- Main lengthwise member on one side of a 152 kg tracked slope mower; everything else hangs on it.
- Datum: rear end, distances forward. Overall length 820 mm. The inner face and top face are fixed; room is 30 mm outward and 60 mm down.
- Outer face: upright plates welded at 130 to 314 and at 555 to 655, which carry the track.
- Two crank pivots cross it at 407 and 680, 25 mm below the top, in welded sleeves of 18 mm outside diameter. A bush flange of 26 mm seats on the inner face over each sleeve.
- Four M8 bolts come up through it at 86, 140, 751 and 805, each in a 14 mm sleeve, to hold a canopy.
- A gearbox thread in the rear plate, at 145.5 and 11 mm below the top, needs room for its tap.
- Load: 1,490 N at mid-span between the plates, bump included. A bump under an end wheel of the track also twists the member, with up to 230 N m at a plate.
- Outdoors, wet. 1,000 a year.

A straight member with welded plates and cross holes suits sawn and drilled rectangular tube in S235. I take 25 x 50 x 2.5, tall side upright, which puts the pivots at mid-height, where bending stress is lowest.

The plates' centres are 383 mm apart, so the bending moment is 1,490 x 383 / 4 = 143 N m. At the pivot hole the section modulus is about 4,000 mm³, which gives 36 MPa. The twist adds 230,000 / (2 x 1,069 x 2.5) = 43 MPa of shear, which the closed section takes easily. The wall is thick enough for MIG welding.

The pivot holes are 18.25 mm through both side walls, so the sleeve can be welded at each face. The weld on the inner face is then ground flat, since the bush flange seats on it. Each canopy bolt has a 9 mm hole in the top wall and 14.5 mm in the bottom one. Its sleeve goes in from below, bears on the top wall and keeps the bolt from crushing the tube. One 9 mm cross hole lets the gearbox tap run past the plate, but only by 5.7 mm, where it would meet the canopy sleeve at 140. The tap therefore needs a short lead of 2 to 3 threads, at most 3.8 mm.

Water gets in by the cross hole, and would stay: the ends are plugged and welded sleeves fill the other holes in the bottom wall. Two 6 mm drain holes in that wall, at 30 and 780, let it out. On its way it passes the canopy sleeves, which leave 3 mm free on each side.

CAD program (CadQuery, mm):

```python
"""Side tube, about the middle of its rear end: x across, y forward, z up from mid-height.

The constants give places on the whole mower: heights from the ground, and lengths from a point 60 mm behind the tube.
"""

import cadquery as cq
from math import cos, radians, sin

SIDES = (-1, 1)
TUBE_W, TUBE_H, TUBE_WALL, TUBE_R = 25, 50, 2.5, 4
FRAME_TOP = 308
FRAME_Z = FRAME_TOP - TUBE_H / 2
FRAME_REAR, FRAME_FRONT = 60, 880
CRUSH_HOLE = 14.5
SLEEVE_HOLE = 18.25
SPROCKET_Y = 292
SPROCKET_Z = 272
MOTOR_ANGLE = 104
EAR_R = 90
EAR_ANGLES = (-165, -60, 60, 165)
POST_YS = (173, 838)
FOOT_PITCH = 54
PIVOT_YS = (467, 740)


def polar(r, angle, about=(0, 0)):
    return (about[0] + r * cos(radians(angle)), about[1] + r * sin(radians(angle)))


def rounded_bar(w, h, r, length):
    return cq.Workplane("XY").box(w, length, h, centered=(True, False, True)).edges("|Y").fillet(r)


def holes(d, places, on="XY", span=(-20, 20)):
    return cq.Workplane(on).workplane(offset=span[0]).pushPoints(places).circle(d / 2).extrude(span[1] - span[0])


GEAR_SCREWS = [polar(EAR_R, MOTOR_ANGLE + a) for a in EAR_ANGLES]
FOOT_BOLT_YS = [y + k * FOOT_PITCH / 2 for y in POST_YS for k in SIDES]
TAP_RELIEF = (SPROCKET_Y + GEAR_SCREWS[2][0] - FRAME_REAR, SPROCKET_Z + GEAR_SCREWS[2][1] - FRAME_Z)  # in the side tube, behind one gearbox screw


def sleeved_holes(places):
    """For an M8 bolt through a frame tube; its sleeve goes in from below, bears on the top wall and is welded to the bottom one."""
    return holes(9, places, span=(0, TUBE_H)).union(holes(CRUSH_HOLE, places, span=(-TUBE_H, 0)))


length = FRAME_FRONT - FRAME_REAR

result = (
    rounded_bar(TUBE_W, TUBE_H, TUBE_R, length)
    .cut(rounded_bar(TUBE_W - 2 * TUBE_WALL, TUBE_H - 2 * TUBE_WALL, TUBE_R - TUBE_WALL, length))
    .cut(holes(SLEEVE_HOLE, [(y - FRAME_REAR, 0) for y in PIVOT_YS], "YZ"))
    .cut(holes(9, [TAP_RELIEF], "YZ"))
    .cut(sleeved_holes([(0, y - FRAME_REAR) for y in FOOT_BOLT_YS]))
    .cut(holes(6, [(0, 30), (0, 780)], span=(-TUBE_H, 0)))  # drains, in the bottom wall only
)
```
